The upper plate of a theodolite turns on this shaft. Heights are from the plate's top. The plate is 3 mm thick with a 12 mm hole, and a divided circle passes 0.3 mm below it. A fixed brass bearing has a 12 mm bore from −3 to −26.3 and an 8 mm bore on to −33.3. Against its lower end lies a washer 3.5 mm thick, with a 4.5 mm hole and, in its upper face, a slot 6 mm wide and 2.3 mm deep that must turn with the shaft. Three disc springs of 4.2 mm bore follow. They must stay pressed to 2.0 mm in all, giving 95 N, however often the plate is turned.

Above, the shaft carries a compass dial at +4.5, held by two M2 screws at radius 10 mm, and a central needle pivot with a 2.96 mm stem, 4 mm long, below a shoulder that sits at 0. A 7 mm sleeve surrounds the pivot, and a 2 mm rod reaches it radially at +1.8, 75° anticlockwise from a dial screw as seen from above. 40 a year.

Phosphor bronze runs well in a greased brass bore, so the shaft is turned from that and left bare. Its journals are 11.96 and 7.96 mm, 0.04 under their bores.

The springs must keep their force, so no nut sets it. The lower end is a 4 mm nib that passes through washer and springs to −38.8. An M2.5 screw and washer tighten hard on the nib's end, so lengths alone fix the springs' height. Two flats 5.88 mm apart key the slotted washer to the shaft; turning to and fro then can't work the screw loose. The nib's ring of metal round the thread is 7.7 mm², so the springs' 95 N gives 12 MPa. The screw loads it more: tightened with 0.2 N·m, it presses the nib's end with about 400 N. Between the washer's 2.7 mm hole and the nib's chamfer, which leaves a face 3.7 mm across, only 5.0 mm² bear this, so it gives 80 MPa. Even soft phosphor bronze yields only above 100 MPa.

On top is a flange 39 mm across and 4.5 mm thick, which is also the dial's seat. Four M3 countersunk screws hold it to the plate. Their heads lie 1.2 mm deep, clear of the dial, and 6 mm screws end 0.3 mm short of the plate's underside. A 9 mm well clears the sleeve, a 3 mm hole takes the pivot, and a 2.2 mm cross hole takes the rod.

CAD program (CadQuery, mm):

```python
"""Spindle."""

import cadquery as cq

PLAY = 0.04  # running and sliding fits, off the shaft
PLATE = 3
PITCH = {1.6: 0.35, 2: 0.4, 2.5: 0.45, 3: 0.5, 4: 0.7, 15: 0.5}  # ISO metric; M15 is fine
CLEAR = {1.6: 1.8, 2: 2.2, 3: 3.4, 4: 4.5}  # ISO 273
CONE = {1.6: 1, 3: 1.65}  # ISO 2009: height of the head, whose countersink is to ISO 15065
DISCS = {
    "Axle spring": (12, 4.2, 0.6, 1, 0.85),  # 290 N
    "Spindle spring": (12, 4.2, 0.4, 0.8, 0.67),  # 95 N
    "Post spring": (8, 4.2, 0.3, 0.55, 0.45),  # 70 N
    "Knob spring": (6, 3.2, 0.3, 0.45, 0.42),  # 30 N
}
FITTED = {name: size[-1] for name, size in DISCS.items()}
SPINDLE_D, TAIL_D, TAIL_L = 12, 8, 7
CENTRE_H = 27
SPINDLE_SCREWS = (13.5, 4, 45)
SPINDLE_R, SPINDLE_T, SPINDLE_SUNK = 19.5, 4.5, 1.2  # its flange carries the dial
WASHER_T = 3.5
END_DEEP = 9
NIB_D, NIB_Z = 4, WASHER_T + 3 * FITTED["Spindle spring"]  # the spindle's end carries its springs, and their screw tightens on it
FLOAT = 0.3  # between a scale and the plate that passes over it
DIAL_SCREWS = (10, 2, 90)
PIVOT_D = 3
WELL_D = 9
LIFTER_ANGLE = -15
LIFTER_Z = 1.8
LIFTER_D = 2
JOURNAL_D = 8
KEY_W = 6
KEY_L = 2
KEY_PLAY = 0.12


def turned(*points):
    """Revolves a half section of (radius, z) points about z."""
    return cq.Workplane("XZ").polyline(points).close().revolve(360, (0, 0, 0), (0, 1, 0))


def drilled(d, depth):
    return cq.Workplane("XY").circle(d / 2).extrude(-depth)


def tapped(d, depth):
    """A blind thread, with the tapping hole that runs on below it."""
    return drilled(d, depth).union(drilled(d - PITCH[d], depth + 3 * PITCH[d]))


def sunk(places, d, below=0):
    """A clearance hole for a countersunk screw."""
    return places.cskHole(CLEAR[d], d + 2 * (CONE[d] + below), 90, 2 * PLATE)


def flats(end, play):
    """Two flats on a shaft's lower end, for a keyed washer."""
    x = (KEY_W - play) / 2 + 1
    return (
        cq.Workplane("XY", origin=(0, 0, end))
        .pushPoints([(x, 0), (-x, 0)])
        .rect(2, JOURNAL_D)
        .extrude(KEY_L + FLOAT)
    )


r, tail, end = (SPINDLE_D - PLAY) / 2, (TAIL_D - PLAY) / 2, -(CENTRE_H + 2 * PLATE + FLOAT + KEY_L)
step, nib, tip = end + KEY_L + TAIL_L + 1, NIB_D / 2, end + KEY_L - NIB_Z
part = turned((0, tip), (nib - 0.15, tip), (nib, tip + 0.15), (nib, end), (tail - 0.3, end), (tail, end + 0.3), (tail, step), (r - 0.5, step),
              (r, step + 0.5), (r, 0), (SPINDLE_R, 0), (SPINDLE_R, SPINDLE_T), (WELL_D / 2, SPINDLE_T), (WELL_D / 2, 0), (0, 0))
part = part.cut(flats(end, KEY_PLAY)).cut(drilled(PIVOT_D, 6))

top = cq.Workplane("XY", origin=(0, 0, SPINDLE_T))
radius, count, start = SPINDLE_SCREWS
part = sunk(part.copyWorkplane(top).polarArray(radius, start, 360, count), 3, SPINDLE_SUNK)
radius, count, start = DIAL_SCREWS
part = part.copyWorkplane(top).polarArray(radius, start, 360, count).hole(2)

lifter = (
    cq.Workplane("YZ")
    .circle(CLEAR[LIFTER_D] / 2)
    .extrude(SPINDLE_R + 1)
    .rotate((0, 0, 0), (0, 0, 1), LIFTER_ANGLE)
    .translate((0, 0, LIFTER_Z))
)
part = part.cut(lifter)
part = part.cut(tapped(2.5, END_DEEP).rotate((0, 0, 0), (1, 0, 0), 180).translate((0, 0, tip)))

result = part
```
